Inside a cutting torch's head, preheat oxygen must draw in acetylene and mix with it. Depths are from the head's flat top, down one bore.

The bore is threaded M8 × 1 for 8.5 mm, then reamed 6.5 mm to a depth of 17, and ends in a drill cone. A 1.8 mm mixing throat leaves the cone's point on the same axis. Oxygen at 4 bar enters from the side at 9 mm, acetylene at 0.5 bar at 15.5 mm. The two must not meet before the throat. An O-ring 4.5 × 1 in EPDM is available.

About 0.8 m³/h of oxygen is needed. The part must come out for cleaning with a 10 mm spanner. Use nothing that burns in oxygen or reacts with acetylene. 600 a year.

Free-machining brass C360 suits both gases and drills cleanly at small sizes. Thread, seal groove and jet are turned in one chucking on 10 mm hexagon bar, so the jet lines up with the throat.

Oxygen at 4 bar through a 0.6 mm hole flows at the speed of sound, about 0.9 m³/h in theory and 0.8 with losses. The jet opens at a depth of 18.2 mm, just before the throat, on a slim tapered nose that leaves the acetylene room all round.

Oxygen enters a groove round the body at 9 mm, passes a 1.5 mm cross hole and runs down a 2.5 mm bore to the jet. That bore is drilled from the head and closed with a brazed plug.

The O-ring sits between the two inlets, in a groove 4.9 mm across. The 0.8 mm gap to the bore squeezes its 1 mm cord. Sealant on the M8 thread closes the top; it must be one approved for oxygen, for an ordinary one can burn there.

The model, in OpenSCAD:

```openscad
// Injector. z = 0 is the head's flat top and z runs up, so the brief's depths are negative here.

$fn = 96;

RUN = 0.05;
SHOULDER = 0.42;  // the least face that a lead-in chamfer leaves on a step
POINT = 0.3;  // length of a 118 degree drill point, in diameters

LUG_TOP = 19;
PREHEAT_Z = 10;
JET_D = 0.6;
PORT_D = 2.5;
// the last two from the head's flat top; LUG_TOP and PREHEAT_Z are that top and the oxygen inlet, measured up from the head's underside
INJECTOR_AF = 10;
INJECTOR_Z = [-18.2, 5];
INJECTOR_SEAL_Z = [-12.8, -11.4];
PLUG_D = 4;
PLUG_L = 4;
PLUG_SUNK = 0.5;
GLAND_BORE = 6.5;
SEAL_GROOVE = 4.9;

nose_d = 4.4;
gland_d = GLAND_BORE - RUN;
thread_d = 8;
head_d = INJECTOR_AF * 1.16;
edge = 0.7;
gland_edge = min(edge, (gland_d - nose_d) / 2 - SHOULDER);
thread_edge = min(edge, (thread_d - gland_d) / 2 - SHOULDER);
eps = 0.01;

// Half section of the turned body, as (d, z)
outline = [
    [0, INJECTOR_Z[0]],
    [2.2, INJECTOR_Z[0]],
    [nose_d, -15.5],
    [nose_d, -13.8],
    [gland_d - 2 * gland_edge, -13.8],
    [gland_d, -13.8 + gland_edge],
    // seal groove
    [gland_d, INJECTOR_SEAL_Z[0]],
    [SEAL_GROOVE, INJECTOR_SEAL_Z[0]],
    [SEAL_GROOVE, INJECTOR_SEAL_Z[1]],
    [gland_d, INJECTOR_SEAL_Z[1]],
    // oxygen groove
    [gland_d, -10.2],
    [5, -10.2],
    [5, -7.55],
    [gland_d, -7.55],
    // thread and its runout
    [gland_d, -7],
    [thread_d - 2 * thread_edge, -7],
    [thread_d, -7 + thread_edge],
    [thread_d, -2],
    [6.6, -2],
    [6.6, 0],
    // head
    [head_d - 2 * edge, 0],
    [head_d, edge],
    [head_d, INJECTOR_Z[1] - edge],
    [head_d - 2 * edge, INJECTOR_Z[1]],
    [0, INJECTOR_Z[1]]
];

// Revolves a closed half section (d, z) about z.
module spin(points)
    rotate_extrude()
        polygon([for (p = points) [p[0] / 2, p[1]]]);

module hexagon(af, start, end)
    translate([0, 0, start])
        cylinder(r = af / 2 / cos(30), h = end - start, $fn = 6);

// A drilled hole with its mouth at the origin, running along +z.
module drill(d, depth)
    spin([[0, -1], [d, -1], [d, depth], [0, depth + POINT * d]]);

// A hole right through the body, square to its axis.
module cross_hole(d, z, across)
    translate([across / 2, 0, z])
        rotate([0, -90, 0])
            drill(d, across + 0.5);

difference() {
    intersection() {
        spin(outline);
        hexagon(INJECTOR_AF, INJECTOR_Z[0] - eps, INJECTOR_Z[1] + eps);
    }

    // plug seat and bore
    translate([0, 0, INJECTOR_Z[1]])
        rotate([180, 0, 0]) {
            drill(PLUG_D, PLUG_L + PLUG_SUNK);
            drill(PORT_D, 19);
        }

    // jet
    translate([0, 0, INJECTOR_Z[0]])
        drill(JET_D, 4.2);

    // oxygen inlet
    cross_hole(1.5, PREHEAT_Z - LUG_TOP, 5);
}
```
